On the doors and fire lid of a smoker a gloved hand lifts with up to 100 N on a steel bar 12 mm thick and 144 long, held at each end against an insulating washer 18 across. The bar still gets warm, and this part goes round it, tacked to it at one end so that it doesn't roll, as the surface that the hand holds, which should stay below 80 °C. The door's face is 63 from the bar's axis, and the knuckles need 45 of that; it stands in rain and smoke, and with three handles on each smoker, 360 are needed a year.

Air insulates well and costs nothing, so the grip is an open coil that hardly touches its bar. I wind it from 4 mm stainless 304 wire, which conducts heat poorly and doesn't rust.

Thirteen turns stand 2.5 off the bar. They are 25 across, a good size for a gloved hand, and leave 50 to the door. The pitch is 9, so 5 mm gaps let air through.

At each end the coil narrows over half a turn to one turn of 12.1 inside. Those two end turns centre it on the 12 mm bar, and while nobody pulls they are the only places where heat passes straight into the wire. Under a hard pull the coil bends: 100 N spread over the 125 between the end turns moves its middle by about 2 mm if they hold it rigidly, and by 9 if they let it tilt. Single turns with 0.1 play hold it loosely, so the 2.5 gap can close and the middle turns then touch the bar.

With its ends the coil is about 143 long and fits the 144 between the washers. The temperature still has to be measured on a hot smoker, also while the grip is pulled with 100 N.

CAD program (FreeCAD, mm):

```python
"""Handle coil."""

import math

import FreeCAD as App
import Part
from FreeCAD import Vector

BAR_D = 12
COIL_WIRE, COIL_R, COIL_PITCH, COIL_TURNS = 4, 10.5, 9, 13  # of the turns that stand off the bar; the ends taper in one step
COIL_END_R = (BAR_D + COIL_WIRE + 0.1) / 2


def polar(r, angle):
    return Vector(r * math.cos(math.radians(angle)), r * math.sin(math.radians(angle)), 0)


def coil_bends(turns):
    """Angle, radius and pitch of each stretch of a coil, all at one slope."""
    end = [(360, COIL_END_R), (180, (COIL_END_R + COIL_R) / 2)]
    return [(angle, r, COIL_PITCH * r / COIL_R) for angle, r in [*end, (360 * turns, COIL_R), *end[::-1]]]


turns = COIL_TURNS

at, turned, stretches = Vector(COIL_END_R, 0, 0), 0, []
for angle, r, pitch in coil_bends(turns):
    height = pitch * angle / 360
    center = at - polar(r, turned)
    helix = Part.makeHelix(pitch, height, r)
    helix.Placement = App.Placement(center, App.Rotation(Vector(0, 0, 1), turned % 360))
    stretches += helix.Edges
    turned += angle
    at = center + polar(r, turned) + Vector(0, 0, height)

start = stretches[0].tangentAt(stretches[0].FirstParameter)
profile = Part.Wire([Part.Circle(Vector(COIL_END_R, 0, 0), start, COIL_WIRE / 2).toShape()])
result = Part.Wire(stretches).makePipeShell([profile], True, True)

Part.show(result)
```
